Between a robot's spindle and its vacuum gripper goes an adapter, through which the air tubes reach the gripper. Datum: the spindle's end face.

- Spindle: 63 mm spigot, 15 mm long, 45 mm bore, behind it a larger collar. Eight M4 threads on 54 mm, the first at 22.5°, and a 4 mm dowel at 0°, 27 mm from the axis.
- Gripper block: 70.03 mm recess, 3 mm deep; four M5 screws on 56 mm at 45°, and a 4 mm dowel hole at 180°, 28 mm from the axis.
- Three tube fittings, 11 mm across and 13 mm apart, stand 18 mm out of the floor of the block's recess. They must not enter the spindle.
- Load 10 kg, torque 40 N m peak.
- The gripper must return to the same position after removal.
- 1,500 pieces a year.

The fittings settle the length: they are 18 mm long, so the block sits 22 mm ahead of the spindle and 4 mm remains. They stand inside the adapter's 45 mm bore.

The part is round, so I turn it from 6061 tube, 70 mm across and 36 mm long, and anodise it. A 63.05 mm recess, 14 mm deep, slips over the spigot and stops 1 mm short of the collar, so the end face alone seats. The other end's 70 mm outside centres the block.

The M4 heads are sunk 10 mm, leaving 12 mm under them. Their counterbores are 7.4 mm, just enough for the heads, because only 0.8 mm remains to the bore. The four M5 threads lie between them, 22.5° away.

Four M5 screws at about 10 kN hold 110 N m by friction, against 40. A dowel hole at each face keeps the position.

The model, in CadQuery:

```python
"""Tool adapter. Its axis is z, toward the gripper, and the spindle's end face is at z = 100."""

import math
import cadquery as cq

FLANGE = 100
LEAD = 0.5  # lead-in chamfer
BLOCK_X = 22
START, TOP = 86, FLANGE + BLOCK_X


def ring(d, count, start=0):
    """Points on a bolt circle."""
    angles = [math.radians(start + 360 * k / count) for k in range(count)]
    return [(d / 2 * math.cos(a), d / 2 * math.sin(a)) for a in angles]


def blind_hole(at, up, d, depth, core, core_depth):
    """The room of a tapped or reamed hole and its drilled core; up is 1 or -1, out of the mouth along z."""
    point = core / 2 * math.tan(math.radians(20))
    section = [(0, 0), (d, 0), (d, depth), (core, depth), (core, core_depth), (0, core_depth + point)]
    return (
        cq.Workplane("XZ")
        .polyline([(w / 2, -up * h) for w, h in section])
        .close()
        .revolve(360, (0, 0, 0), (0, 1, 0))
        .translate(at)
    )


# (diameter, height) points of the turned section, each standing edge chamfered
outside = [(70 - 2 * LEAD, START), (70, START + LEAD), (70, TOP - LEAD), (70 - 2 * LEAD, TOP)]
bore = [
    (63.05 + 2 * LEAD, START),
    (63.05, START + LEAD),
    (63.05, FLANGE),
    (45 + 2 * LEAD, FLANGE),
    (45, FLANGE + LEAD),
    (45, TOP - LEAD),
    (45 + 2 * LEAD, TOP),
]

part = (
    cq.Workplane("XZ")
    .polyline([(d / 2, h) for d, h in outside + bore[::-1]])
    .close()
    .revolve(360, (0, 0, 0), (0, 1, 0))
)

# Adapter bolts: M4, with a grip of 12
part = (
    part.faces(">Z")
    .workplane(origin=(0, 0, TOP))
    .pushPoints(ring(54, 8, 22.5))
    .cboreHole(4.5, 7.4, TOP - FLANGE - 12)
)

# Block bolts: M5 threads
for x, y in ring(56, 4, 45):
    part = part.cut(blind_hole((x, y, TOP), 1, 5, 10.6, 4.2, 12.6))

# Dowels, toward the spindle and toward the block
part = part.cut(blind_hole((27, 0, FLANGE), -1, 4.02, 6, 3.7, 7))
part = part.cut(blind_hole((-28, 0, TOP), 1, 4, 5, 3.7, 6))

result = part
```
